Two elbows of a toy's walking linkage must keep their distance; this bar holds them 32 mm apart and carries their pins.

- Room: from the linkage's inner face (level 0) outward to level 2.1. A fixed wall stands 0.4 mm behind level 0, and links turn from level 2.15 outward.
- Pins: steel, fixed in this part, one at each end. Each has a 2.6 mm shoulder that seats at level 2.1 and a 2.0 mm tail, which is rolled over to a rim 3.1 mm wide and 0.3 mm high.
- Nothing may stand out behind level 0.
- Load: 14 N along the bar, pull or push, when a child holds a leg.
- It should be as clear as the other links, which are see-through.
- 800,000 a year.

Thickness is the scarce thing here. I give the eyes all 2.1 mm and set the bar back 0.1 mm on each face, so that only the eyes can touch the turning links.

The pins' rolled rims must disappear, so each eye has a recess 3.6 mm wide and 0.45 mm deep at the back. The rim takes 0.3 of it. That leaves 1.65 mm of plastic clamped between shoulder and rim. The holes are 2.03 mm, so the tails slip in and do not burst the eyes.

Clear polycarbonate, injection moulded, is tough enough to be riveted and matches the rest. With a bar of 4.2 × 1.9 mm, 14 N makes less than 2 MPa of plain pull or push. But each pin carries two links beside the bar, and they bend it too. The farther link has its middle at level 8, 6.95 mm from the bar's. If it took all 14 N and the links' bores did nothing to keep the pin upright, the bar would bear 97 N mm on a section modulus of 2.3 mm³, or 42 MPa. Together that is 44 MPa, still below the 60 MPa or so at which polycarbonate yields. The part is the same from end to end, so it cannot be fitted the wrong way round lengthwise, and the mould parts through the middle of the bar.

The model, in FreeCAD:

```python
"""Tie."""

import math
import FreeCAD as App
import Part
from FreeCAD import Vector

CRANK = 8
POST_Y = 2 * CRANK
TIE_LAYER = (0, 2.1)
BAR_W = 4.2
TIE_T = 1.9
EYE_D = 6
TAIL_HOLE_D = 2.03
RIM_RECESS = (3.6, 0.45)  # diameter and depth
DRAFT = 1


def slope(height, degrees=DRAFT):
    return abs(height) * math.tan(math.radians(degrees))


def turned(*profile):
    """A solid of revolution about z from (radius, z) points."""
    points = [Vector(r, 0, z) for r, z in profile]
    face = Part.Face(Part.makePolygon(points + points[:1]))
    return face.revolve(Vector(0, 0, 0), Vector(0, 0, 1), 360)


def barrel(d, z0, z1, waist):
    """A boss with draft both ways from its widest plane, and broken edges."""
    r0, r1, edge = d / 2 - slope(waist - z0), d / 2 - slope(z1 - waist), 0.2
    return turned((0, z0), (r0 - edge, z0), (r0, z0 + edge), (d / 2, waist), (r1, z1 - edge), (r1 - edge, z1), (0, z1))


def link_bar(length, middle, thick, edge=0.4):
    """A bar along x with chamfered edges and upright sides."""
    y, z = BAR_W / 2, thick / 2
    section = [
        (y, edge - z), (y, z - edge), (y - edge, z), (edge - y, z),
        (-y, z - edge), (-y, edge - z), (edge - y, -z), (y - edge, -z),
    ]
    points = [Vector(0, u, middle + v) for u, v in section]
    return Part.Face(Part.makePolygon(points + points[:1])).extrude(Vector(length, 0, 0))


def pin_seat(layer, lead=0.1):
    """The hole for a rivet's tail: its shoulder stops on the face, and its rim is rolled over in the recess at the back."""
    (back, face), (d, deep), r = layer, RIM_RECESS, TAIL_HOLE_D / 2
    return turned((0, back), (d / 2, back), (d / 2, back + deep), (r, back + deep), (r, face - lead), (r + lead, face), (0, face))


def make_tie():
    middle = sum(TIE_LAYER) / 2
    bar = link_bar(2 * POST_Y, middle, TIE_T)
    eye = barrel(EYE_D, *TIE_LAYER, middle)
    # the far eye is turned about the middle of the bar, so both seams lie inside the bar
    far_eye = eye.rotated(Vector(POST_Y, 0, 0), Vector(0, 0, 1), 180)
    tie = bar.multiFuse([eye, far_eye]).removeSplitter()
    seat = pin_seat(TIE_LAYER)
    return tie.cut(seat).cut(seat.translated(Vector(2 * POST_Y, 0, 0)))


result = make_tie()
Part.show(result)
```
